Two plates carry the wheel shaft of a chain hoist, one on each side of the wheel. One drawing must serve both. Datum: the shaft's axis and the plate's inner face.

- A 6004 bearing, 42 x 12 mm, enters from the inner face, sits flush with it and needs 0.2 mm of end play behind it.
- Spacer spigots, 11 mm in diameter and 4 mm long, enter the inner face at x ±50, y ±46. M8 bolts pass through them.
- A roof plate lies 60 mm above the axis, a foot plate 56 mm below. Their screws stand at x ±28, 9 mm behind the inner face: M8 reaching in 18 mm, M6 reaching in 12 mm.
- Outside, a gearbox or a switch centres on a 36 mm pilot, 3 mm long. The switch needs M5 threads at x ±37, y 0.
- Load: 630 N at the bearing, and 36 Nm of gearbox torque through the bolts.
- Dry hall; 80 a year.

The bearing and four spigots must line up with the opposite plate, so their seats belong on one face, cut in one set-up. That makes this a milled plate. Aluminium 6061-T6 is strong enough: 630 N on a 42 x 12 mm seat is 1.3 MPa.

I make it 18 mm thick, which puts the edge screws in the middle of the thickness. The bearing seat is 12.2 mm deep and leaves a 5.8 mm shoulder. The 36 mm bore through that shoulder stops the outer ring and also takes the 3 mm pilot from outside, so either unit fits either plate.

The outline is 120 x 116 mm with 4 mm corners, which leaves 10 mm from each bolt's centre to the nearest edge. The M8 threads are 20 mm deep and the M6 threads 14 mm, so no screw bottoms. The M5 threads are blind, which keeps the inner face closed there.

The model, in build123d:

```python
"""Bearing cheek. The origin lies on the shaft's axis in the outer face; the inner face, the brief's datum, is at z = 18, and y points up."""

from typing import NamedTuple
from build123d import *

UP = (0, 0, 1)
DOWN = (0, 0, -1)
NORTH = (0, 1, 0)
SOUTH = (0, -1, 0)
BOTH = (-1, 1)
ON_BASE = (Align.CENTER, Align.CENTER, Align.MIN)
COARSE = {3: 0.5, 4: 0.7, 5: 0.8, 6: 1, 8: 1.25, 10: 1.5, 12: 1.75, 14: 2}
CLEAR = {3: 3.4, 4: 4.5, 5: 5.5, 6: 6.6, 8: 9, 12: 12.2, 16: 16.3, 20: 20.5, 22: 22.3}  # 22.3: the IEC 60947-5-1 panel hole


class Drilling(NamedTuple):
    """A hole from its mouth along a direction. With a pitch it is tapped to its depth, and drilled three pitches further if it is blind."""
    at: tuple
    along: tuple
    d: float
    depth: float
    pitch: float = 0
    blind: bool = False
    sink: float = 0
    reamed: bool = False


def tapped(at, along, d, depth, blind=False, pitch=None):
    return Drilling(at, along, d, depth, pitch or COARSE[d], blind)


def corners(x, y):
    return [(i * x, j * y) for i in BOTH for j in BOTH]


CHEEK_W = 120
CHEEK_HALF = 56
CHEEK_TOP = 60
CHEEK_T = 18
TIE_BOLTS = corners(50, 46)
WHEEL_BEARING = (20, 42, 12, 27)  # 6004: bore, outside, width, inner ring
CHEEK_BORE = 36
CHEEK_SEAT = WHEEL_BEARING[2] + 0.2
GUIDE_SPIGOT = 11
GUIDE_SPIGOT_L = 4
CHEEK_SPIGOT_SEATS = [Drilling((x, y, CHEEK_T), DOWN, GUIDE_SPIGOT, GUIDE_SPIGOT_L + 0.5) for x, y in TIE_BOLTS]
CHEEK_TOP_HOLES = [tapped((s * 28, CHEEK_TOP, CHEEK_T / 2), SOUTH, 8, 20, True) for s in BOTH]
CHEEK_FOOT_HOLES = [tapped((s * 28, -CHEEK_HALF, CHEEK_T / 2), NORTH, 6, 14, True) for s in BOTH]
CHEEK_LIMIT_HOLES = [tapped((s * 37, 0, 0), UP, 5, 11, True) for s in BOTH]


def at(point, axis=UP, x_dir=None):
    """The place whose z lies along axis."""
    return Plane(point, x_dir=x_dir, z_dir=axis).location


def half_section(outside, inside=None):
    """The section of a turned piece from rows of diameter, height and edge: a chamfer, or a radius if negative."""
    rows = [*outside, *reversed(inside or [(0, outside[0][1]), (0, outside[-1][1])])]
    if inside and inside[-1][1] < outside[-1][1]:
        rows.insert(len(outside), (0, outside[-1][1]))
    if inside and inside[0][1] > outside[0][1]:
        rows.append((0, outside[0][1]))
    with BuildSketch(Plane.XZ) as section:
        Polygon(*[(d / 2, z) for d, z, *_ in rows], align=None)
        for d, z, edge in (row for row in rows if len(row) == 3):
            corner = section.vertices().sort_by_distance((d / 2, z, 0))[0]
            chamfer(corner, edge) if edge > 0 else fillet(corner, -edge)
    return section.sketch


def drill(*holes):
    """Takes drilled, tapped and countersunk holes out of the piece that is being built."""
    for hole in holes:
        mouth = at(hole.at, hole.along)
        with Locations(mouth):
            Cylinder(hole.d / 2, hole.depth, align=ON_BASE, mode=Mode.SUBTRACT)
            if hole.sink:
                Cone(hole.sink / 2, hole.d / 2, (hole.sink - hole.d) / 2, align=ON_BASE, mode=Mode.SUBTRACT)
        if hole.blind:
            core, depth = round(hole.d - hole.pitch + 0.01, 1), hole.depth + 3 * hole.pitch
            revolve(mouth * half_section([(core, 0), (core, depth), (0.1, depth + 0.3 * core)]), Axis(hole.at, hole.along), mode=Mode.SUBTRACT)


def cheek_outline(hole=CLEAR[8]):
    with BuildSketch() as outline:
        with Locations((0, (CHEEK_TOP - CHEEK_HALF) / 2)):
            RectangleRounded(CHEEK_W, CHEEK_TOP + CHEEK_HALF, 4)
        with Locations(*TIE_BOLTS):
            Circle(hole / 2, mode=Mode.SUBTRACT)
    return outline.sketch


with BuildPart() as cheek:
    extrude(cheek_outline(), amount=CHEEK_T)
    with Locations((0, 0, CHEEK_T)):
        CounterBoreHole(CHEEK_BORE / 2, WHEEL_BEARING[1] / 2, CHEEK_SEAT)
    chamfer(cheek.edges().filter_by(GeomType.CIRCLE).group_by(Axis.Z)[-1].sort_by(SortBy.RADIUS)[-1], 0.5)
    drill(*CHEEK_TOP_HOLES, *CHEEK_FOOT_HOLES, *CHEEK_LIMIT_HOLES, *CHEEK_SPIGOT_SEATS)

result = cheek.part
```
